Design the small ledge that holds down the top edge of a coating machine's covers, one at each corner of the frame, 240 a year. It is welded to the inner face of a 40 mm wide steel upright that ends 2 mm below the covers' underside; from that face an M4 screw comes down 41 mm inboard at the two right-hand corners and 22 mm inboard at the two left-hand ones, always 8 mm off the upright's midline, to the front or to the rear depending on the corner, and reaches 4.5 mm below the covers. On the right a moving bellows runs 47 mm from the upright, and a hand leaning on the cover may press 100 N down at the screw.

Four corners ask for four different screw positions, yet the pieces are otherwise alike. I therefore tap all four M4 holes in every tab, at 22 and 41 mm from the upright and 8 mm either side of the middle. Each corner uses one, and the welder can't pick the wrong part.

The tab is sawn from 40 x 5 mm S235 flat bar, which welds to the upright and has its width. The screws reach 4.5 mm into the 5 mm, so they use nearly all the thread and don't stick out below.

Its length of 45 mm stops 2 mm short of the bellows. The outer holes then lie 4 mm from the end, which leaves 2 mm of steel beside the thread, enough for a screw that only holds sheet down.

Pressed with 100 N at 41 mm, the bar sees 100 x 41 / (40 x 5² / 6) = 25 MPa at its root.

The model, in CadQuery:

```python
"""Rim tab."""

import cadquery as cq

WIDTH = 585
SHEET = 1.5
PANEL_SCREW_Y = 314
RIM_SCREW_X = 245
DECK_TAB_SCREW = (-264, 330)
TUBE = 40
CROSS_Y = 322
UPRIGHT_T = 5
TAB_L = 45
INSIDE_X = WIDTH / 2 - SHEET
UPRIGHT_X = INSIDE_X - UPRIGHT_T
RIM_BOLT_M = 4

TAB_HOLES = [
    (x, y)
    for x in (RIM_SCREW_X - UPRIGHT_X, -DECK_TAB_SCREW[0] - UPRIGHT_X)
    for y in (PANEL_SCREW_Y - CROSS_Y, CROSS_Y - PANEL_SCREW_Y)
]

tab = (
    cq.Workplane("XY")
    .box(TAB_L, TUBE, UPRIGHT_T, centered=(False, True, False))
    .translate((-TAB_L, 0, -UPRIGHT_T))
)

# Tapped holes
tab = tab.cut(
    cq.Workplane("XY")
    .pushPoints(TAB_HOLES)
    .circle(RIM_BOLT_M / 2)
    .extrude(-UPRIGHT_T)
)

result = tab
```
